This axle carries one driven wheel of a rail cart and takes its torque from a shaft coupling on the cart's inner side. From the wheel's middle: a hub 105 wide, bore 100 H7, key 28 x 16 x 90; bearings 80 x 140 x 33 centred 125 to each side; 95 mm seals between hub and bearings. Inboard of its bearing comes an 80 long sleeve of 75 H7 bore, from 141.5 to 221.5, then the coupling half, 80 long, bore 60 H7, key 18 x 11 x 63. A closed gasket covers the coupling's open face. The outer bearing is held by an end plate with three M10 screws on a 50 circle. Worst loads are 123 kN on the wheel, flange thrust toward the inner side, and 1,600 N m if this wheel does all the braking. Twenty a year.

Torque sets the small end and bending the middle. At the 60 mm coupling seat, less its keyway, 1,600 N m gives 41 MPa of shear. At the 100 mm wheel seat, 123 kN across 250 mm between bearings gives 89 MPa of bending. Both suit 42CrMo4.

Inward from a 116 mm collar, which takes the flange's thrust, the seats fall from 95 to 80.02, 75.05 and 60.05. Bearing, sleeve and coupling each pass over smaller seats only, and the last two are shrunk on.

The 75 seat stops 0.5 mm inside its sleeve. The 60 seat is 76 long in an 80 mm coupling, so the shaft ends 4 mm short of the gasket. Overall length is 438.5 mm.

Only the outer face has M10 threads; on the inner side the sleeve stands against the bearing. Both keyways lie on one side, for one setting on the mill. The shaft is turned, then ground on its centres.

The model, in FreeCAD:

```python
"""Coupled axle end."""

import math

import FreeCAD as App
import Part
from FreeCAD import Vector

X = Vector(1, 0, 0)
Z = Vector(0, 0, 1)
PITCH = {3: 0.5, 4: 0.7, 5: 0.8, 6: 1, 8: 1.25, 10: 1.5, 12: 1.75, 16: 2, 20: 2.5}  # ISO 261 coarse
DRILL_POINT = 118


def ring(pcd, count, start=0):
    return [(pcd / 2 * math.cos(a), pcd / 2 * math.sin(a)) for a in (math.radians(start + k * 360 / count) for k in range(count))]


WHEEL_W = 105
WHEEL_BORE, WHEEL_SEAT_D = 100, 100.07  # H7/s6
BEARING_BORE = 80
BEARING_W = 33
JOURNAL_D = BEARING_BORE + 0.02  # m6
HOUSING_A = 125  # a: outward along the axle from the rail's middle
SEAL_BORE = 95
COLLAR_D, COLLAR_L, SHOULDER_R, LEAD_IN = 116, 8, 1, 1  # the collar takes the flange's thrust
CENTRE_DEPTH = 5  # the 60 degree centre holes that a shaft is ground on
STAND_BACK = 0.5  # a seat ends this far inside its ring, so that retainer or spacer bears on the ring
RING_A = HOUSING_A + BEARING_W / 2
SPACER_SEAT_D = 75.05
SPACER_L = 80
SPACER_END = RING_A + SPACER_L
COUPLING_BORE = 60
COUPLING_SEAT_D = 60.05
COUPLING_SEAT_L = 76
BEARING_SEATS = [(SEAL_BORE, HOUSING_A - BEARING_W / 2), (JOURNAL_D, RING_A - STAND_BACK)]
OUTER_SEATS = [(WHEEL_SEAT_D, WHEEL_W / 2), *BEARING_SEATS]
COUPLED_SEATS = [*BEARING_SEATS, (SPACER_SEAT_D, SPACER_END - STAND_BACK), (COUPLING_SEAT_D, SPACER_END + COUPLING_SEAT_L)]
WHEEL_KEY, COUPLING_KEY = (90, 28, 16), (63, 18, 11)  # DIN 6885
KEY_DEPTH = {WHEEL_KEY: 10, COUPLING_KEY: 7}
COUPLED_KEYWAYS = [(0, WHEEL_BORE, WHEEL_KEY), (-SPACER_END - COUPLING_SEAT_L / 2, COUPLING_BORE, COUPLING_KEY)]
RETAINER_PCD = 50
RETAINER_SCREWS = 3
RETAINER_THREAD = 24


def half_section(points, rounds=()):
    """Half of a round piece as (radius, height) corners; rounds: (corner, radius), at square corners."""
    radii = dict(rounds)
    corners = [Vector(r, 0, z) for r, z in points]
    edges, last = [], corners[0]
    for before, corner, after in zip(corners, corners[1:], corners[2:] + corners[:1]):
        radius = radii.get((corner.x, corner.z))
        if radius:
            u, v = (before - corner).normalize(), (after - corner).normalize()
            start, end = corner + u * radius, corner + v * radius
            middle = corner + (u + v) * (radius * (1 - math.sqrt(0.5)))
            edges += [Part.LineSegment(last, start).toShape(), Part.Arc(start, middle, end).toShape()]
            last = end
        else:
            edges.append(Part.LineSegment(last, corner).toShape())
            last = corner
    edges.append(Part.LineSegment(last, corners[0]).toShape())
    return Part.Face(Part.Wire(edges))


def tap_drill(d):
    return round(d - PITCH[d] + 0.01, 1)


def drill_depth(d, thread):
    return thread + 3 * PITCH[d]


def drill_point(d):
    return d / 2 / math.tan(math.radians(DRILL_POINT / 2))


def tapped_hole(d, thread):
    """A blind thread down from the face, over its drilled hole."""
    core, depth = tap_drill(d), drill_depth(d, thread)
    outline = [(0, 2), (d / 2, 2), (d / 2, -thread), (core / 2, -thread), (core / 2, -depth), (0, -depth - drill_point(core))]
    return half_section(outline).revolve(Vector(0, 0, 0), Z, 360)


def keyway(z, d, key):
    """The floor of a closed keyway on the +X side of a shaft."""
    length, width = key[:2]
    x, r, s = d / 2 - KEY_DEPTH[key], width / 2, (length - width) / 2
    a, b = Vector(x, -r, z - s), Vector(x, -r, z + s)
    c, e = Vector(x, r, z + s), Vector(x, r, z - s)
    return Part.Face(Part.Wire([
        Part.LineSegment(a, b).toShape(),
        Part.Arc(b, Vector(x, 0, z + length / 2), c).toShape(),
        Part.LineSegment(c, e).toShape(),
        Part.Arc(e, Vector(x, 0, z - length / 2), a).toShape(),
    ]))


def stepped_end(d, z, seats, way):
    """The corners and fillets of a shaft from diameter d, which ends at z, down its seats to the axis."""
    corners, rounds = [], []
    for seat, end in [*seats, (0, None)]:
        corners += [(d / 2, z - way * LEAD_IN), (d / 2 - LEAD_IN, z), (seat / 2, z)]
        if seat:
            rounds.append(((seat / 2, z), SHOULDER_R))
            d, z = seat, way * end
    return corners, rounds


below, low_rounds = stepped_end(COLLAR_D, -WHEEL_W / 2 - COLLAR_L, COUPLED_SEATS, -1)
above, high_rounds = stepped_end(COLLAR_D, -WHEEL_W / 2, OUTER_SEATS, 1)
axle = half_section(below[::-1] + above, low_rounds + high_rounds).revolve(Vector(0, 0, 0), Z, 360)

for end, direction in [(below[-1][1], Z), (above[-1][1], -Z)]:
    axle = axle.cut(Part.makeCone(CENTRE_DEPTH * math.tan(math.radians(30)), 0, CENTRE_DEPTH, Z * end, direction))

for z, seat, key in COUPLED_KEYWAYS:
    axle = axle.cut(keyway(z, seat, key).extrude(X * key[2]))

for x, y in ring(RETAINER_PCD, RETAINER_SCREWS):
    axle = axle.cut(tapped_hole(10, RETAINER_THREAD).translated(Vector(x, y, RING_A - STAND_BACK)))

result = axle
Part.show(result)
```
